An open knife switch on a toy's battery tray turns on this part, which also carries the current from one cell, 0.16 A running and 1 A with the motor stalled. Taking the centre of the 2.5 mm eyelet that holds it to the tray's end wall as datum, the tray's floor is 7.15 mm below, the wall's top edge 5.65 mm above, and the blade's pivot, a 1.2 mm rivet, 3.65 mm to the left and 7.45 mm up; the blade is 3.6 mm wide at the pivot. A finger pushes the blade with little more than 1 N, indoors, and the part must not turn on its eyelet; 50,000 a year.

The post needs good conduction, a clean surface and two holes in line, and nothing out of plane. A flat brass stamping, 0.4 mm thick, does that. A compound die pierces and blanks it in one stroke, so holes and outline stay true to each other. Brass needs no plating indoors.

The holes are 2.6 mm for the eyelet and 1.3 mm for the rivet. One eyelet alone would let the post turn under the finger's push. Its lower edge is therefore straight, 6.4 mm wide, and stands on the tray's floor.

Above the eyelet the outline leans left to a rounded eye, 3.6 mm wide like the blade. The eye's lower edge is level with the wall's top, so the pivot stands clear of the wall. Corners are rounded by 0.5 to 1.5 mm, for the die and for fingers.

CAD program (CadQuery, mm):

```python
"""Switch post."""

import cadquery as cq

CELL_D = 14.3
CELL_X = 7.85
TRAY_H = 14
TRAY_FLOOR = 1.2
CELL_Z = TRAY_FLOOR + CELL_D / 2
EYELET_HOLE = 2.6
STRIP_T, STRIP_W = 0.4, 6.4
BLADE_W = 3.6
RIVET_HOLE = 1.3
PIVOT_X, PIVOT_Z = 11.5, TRAY_H + BLADE_W / 2


def rounded_polygon(corners, thickness):
    """A plate through corners (x, y, radius)."""
    plate = cq.Workplane("XY").polyline([(x, y) for x, y, _ in corners]).close().extrude(thickness)
    for x, y, radius in corners:
        if radius:
            plate = plate.edges(cq.selectors.NearestToPointSelector((x, y, thickness / 2))).fillet(radius)
    return plate


def strip_foot():
    """Lower corners of the post. This edge stands on the tray's floor, so the post can't turn on the eyelet."""
    return [(x, TRAY_FLOOR - CELL_Z, 0.5) for x in (-STRIP_W / 2, STRIP_W / 2)]


def post_pivot():
    return CELL_X - PIVOT_X, PIVOT_Z - CELL_Z


def post_outline():
    (x, y), half, eye = post_pivot(), STRIP_W / 2, BLADE_W / 2
    return [*strip_foot(), (half, half, 1.5), (x + eye, y + eye, 1.5), (x - eye, y + eye, 1.5), (x - eye, y - eye, 1.5), (-half, half - 1, 1)]


switch_post = (
    rounded_polygon(post_outline(), STRIP_T)
    .faces(">Z")
    .workplane(origin=(0, 0, 0))
    .pushPoints([(0, 0)])
    .hole(EYELET_HOLE)
    .pushPoints([post_pivot()])
    .hole(RIVET_HOLE)
)

result = switch_post
```
